This part holds a propeller motor's rotor in line and passes 35 N of lift into its bearings, while the propeller's torque goes through two screws in the rotor's hub and not through it. From the underside of the lower bearing, two 6 x 15 x 5 bearings occupy 0 to 5 and 15 to 20 mm, a preload washer of 6.4 x 8.2 mm takes the next 0.7 mm, and the hub runs from 21.5 to 37 mm with a 5.98 mm bore and an M3 grub screw at 31 mm. Above come a 6 mm thick propeller with a 4 mm bore and a 2 mm plate, and below the lower bearing a 0.3 mm shim and an E-clip for a 5 mm groove; it works in rain and sea air, 1,800 a year.

Bearing seats need a hard, true surface, and the sea air asks for stainless. I therefore turn 420, harden it to 50 HRC and grind the 6 mm diameter.

A collar of 7.8 x 0.8 mm does two jobs. The hub is pressed on until it meets the collar, which fixes the rotor's height, and the preload washer bears on its underside. The press is 0.02 mm, and the grub screw backs it up in a groove of 5.2 mm diameter. The groove is 4 mm wide, so any burr from the screw stays below the ground surface.

Lift leaves through the clip under the shim. Its groove is 5 mm in diameter and 0.75 mm wide, with 1.25 mm of shaft beyond it. The lift's tension there is only 35/19.6 = 1.8 N/mm².

The top steps down to 3.95 mm, 0.3 mm below the hub's face, so the propeller is centred by its own bore and sits on the hub, not on the step. The whole shaft is 47.3 mm long.

The part in CadQuery (millimetres):

```python
"""Motor shaft, along z with the propeller's end up. The underside of the lower bearing is at z = 16."""

import cadquery as cq

MOUNT_TOP = 17
BELL_TOP = 40.5
BELL_T = 3
HUB_TOP = 53
PILOT_L = 1
SHAFT_D = 6
BASE_BOTTOM = MOUNT_TOP - PILOT_L
SHIM_T, CLIP_T, CLIP_GROOVE, SHAFT_END = 0.3, 0.7, 5, 13.7  # DIN 6799 5
SHAFT_COLLAR_D, SHAFT_COLLAR_T = 7.8, 0.8  # the bell is pressed on as far as the collar
GRUB_Z, GRUB_GROOVE_D, GRUB_GROOVE_W = 47, 5.2, 4
PROP_HUB_T = 6
PROP_BORE = 4
PROP_CAP_T = 2

BELL_UNDER = BELL_TOP - BELL_T
GROOVE_TOP, COLLAR_UNDER = BASE_BOTTOM - SHIM_T, BELL_UNDER - SHAFT_COLLAR_T
SHAFT_SHOULDER, SHAFT_TOP, SHAFT_TIP_D = HUB_TOP - 0.3, HUB_TOP + PROP_HUB_T + PROP_CAP_T, PROP_BORE - 0.05

r, tip, clip, grub, collar = SHAFT_D / 2, SHAFT_TIP_D / 2, CLIP_GROOVE / 2, GRUB_GROOVE_D / 2, SHAFT_COLLAR_D / 2
low, g0, g1 = GROOVE_TOP - CLIP_T - 0.05, GRUB_Z - GRUB_GROOVE_W / 2, GRUB_Z + GRUB_GROOVE_W / 2
shaft = (
    cq.Workplane("XZ")
    .polyline([(0, SHAFT_END), (r - 0.3, SHAFT_END), (r, SHAFT_END + 0.3), (r, low), (clip, low), (clip, GROOVE_TOP), (r, GROOVE_TOP),
               (r, COLLAR_UNDER), (collar, COLLAR_UNDER), (collar, BELL_UNDER), (r, BELL_UNDER), (r, g0), (grub, g0), (grub, g1), (r, g1),
               (r, SHAFT_SHOULDER - 0.4), (r - 0.4, SHAFT_SHOULDER), (tip, SHAFT_SHOULDER), (tip, SHAFT_TOP - 0.4), (tip - 0.4, SHAFT_TOP), (0, SHAFT_TOP)])
    .close()
    .revolve(360, (0, 0, 0), (0, 1, 0))
)

result = shaft
```
